We need 80 a year of a plate that stiffens a pod frame where a pair of folding legs bolts on. The frame is 9 mm birch plywood; your plate lies between it and the leg units.

Take the centreline and the floor's underside as datum. Leg pivots are at ±70 across, 32 mm down. Each unit has four M5 bolts about its pivot: ±17 along a line that rises outward at 38°, and 11 below and 13 above that line. In a hard landing each leg puts 1.1 kN upward and 280 N m on its bolts, in the plane of the plate, the two sides opposed.

At one of the two frames payload rails, 12.7 wide and 19.05 high, pass at ±30 across, centred 41.5 down. Cables need a way 56 wide, from 6 to 23 down. The belly skin is 65 down at the middle.

The bolts sit about 21 mm from the middle of their group, so 280 N m loads each with 280 / (4 × 0.021) = 3.3 kN. In 9 mm plywood alone that presses 74 MPa on the hole, enough to crush it. A metal plate must take the load.

Because the two legs twist against each other, one plate across both lets their moments cancel. At its weakest section, through the cable way, 280 N m gives about 215 MPa. I use 4.76 mm 7075-T6, which leaves ample margin and bears the bolts at 140 MPa.

The plate is 204 mm wide and 58.5 mm deep, widest at the pivots and narrower below to follow the belly. Rail openings have 0.1 mm of clearance a side. It is flat, so a laser cuts it whole, and tumbling breaks the edges near the cables.

The part in build123d (millimetres):

```python
"""Gear beam, drawn flat: x runs across from the centreline, y points up, and the floor's underside lies at y = 112."""

import math
from build123d import *

PORT = 1
STARBOARD = -1
SIDES = {PORT: "port", STARBOARD: "starboard"}


def sin(angle):
    return math.sin(math.radians(angle))


def cos(angle):
    return math.cos(math.radians(angle))


BOND = 0.1
FRAME_PLY = 9
FIREWALL_PLY = 12
CLEAR = {2.5: 2.9, 3: 3.4, 4: 4.5, 5: 5.5, 6: 6.6, 8: 9}  # clearance holes
POD_REAR = -630
FRAMES = {"Firewall": (POD_REAR, FIREWALL_PLY), "Rear wing frame": (-489, FRAME_PLY), "Front wing frame": (-45, FRAME_PLY), "Hatch frame": (255.5, FRAME_PLY), "Battery frame": (460.5, FRAME_PLY), "Nose frame": (780, FRAME_PLY)}
REAR_FRAME_X = FRAMES["Rear wing frame"][0]
FLOOR_Z = 112
RACK = (12.7, 19.05)
RACK_Y = 30
RACK_Z = 70.5
TUNNEL = ((-28, 28), (89, 106))
LEG_Y = 70
LEG_Z = 80
LEG_SPLAY = 38
GEAR_BEAM_T, RETRACT_BACK, RETRACT_BOLTS = 4.76, 35, [(y, z) for y in (-17, 17) for z in (-11, 13)]
LEG_X = {1: REAR_FRAME_X + FRAME_PLY + GEAR_BEAM_T + RETRACT_BACK, -1: FRAMES["Battery frame"][0] - GEAR_BEAM_T - RETRACT_BACK}  # by the way the stowed leg points


def frame_at(origin, z_dir=(0, 0, 1), x_dir=None):
    return Location(Plane(origin=origin, z_dir=z_dir, x_dir=x_dir))


def spot(place, point=(0, 0, 0)):
    return (place * Location(tuple(point))).position


def window(xs, ys, r, mode=Mode.SUBTRACT):
    """A rounded rectangle between limits, in a sketch."""
    with Locations((sum(xs) / 2, sum(ys) / 2)):
        RectangleRounded(abs(xs[1] - xs[0]), abs(ys[1] - ys[0]), r, mode=mode)


def holes(points, d):
    with Locations(*points):
        Circle(d / 2, mode=Mode.SUBTRACT)


def grid(xs, ys):
    return [(x, y) for x in xs for y in ys]


def leg_frame(way, side):
    """On the pivot: x along the stowed leg, which swings down to -z."""
    return frame_at((LEG_X[way], side * LEG_Y, LEG_Z), (0, -side * sin(LEG_SPLAY), cos(LEG_SPLAY)), (way, 0, 0))


def retract_bolts():
    return [(p.Y, p.Z) for side in SIDES for p in (spot(leg_frame(1, side), (0, y, z)) for y, z in RETRACT_BOLTS)]


def rack_holes():
    with Locations(*grid((-RACK_Y, RACK_Y), [RACK_Z])):
        RectangleRounded(RACK[0] + 2 * BOND, RACK[1] + 2 * BOND, 0.3, mode=Mode.SUBTRACT)


with BuildPart() as part:
    with BuildSketch() as outline:
        Polygon((-68, 53), (68, 53), (105, 80), (85, FLOOR_Z - 0.5), (-85, FLOOR_Z - 0.5), (-105, 80), align=None)
        fillet(outline.vertices(), 8)
        window(*((a - 0.7, b + 0.7) for a, b in TUNNEL), 8.7)
        rack_holes()
        holes(retract_bolts(), CLEAR[5])
    extrude(amount=GEAR_BEAM_T)

result = part.part
```
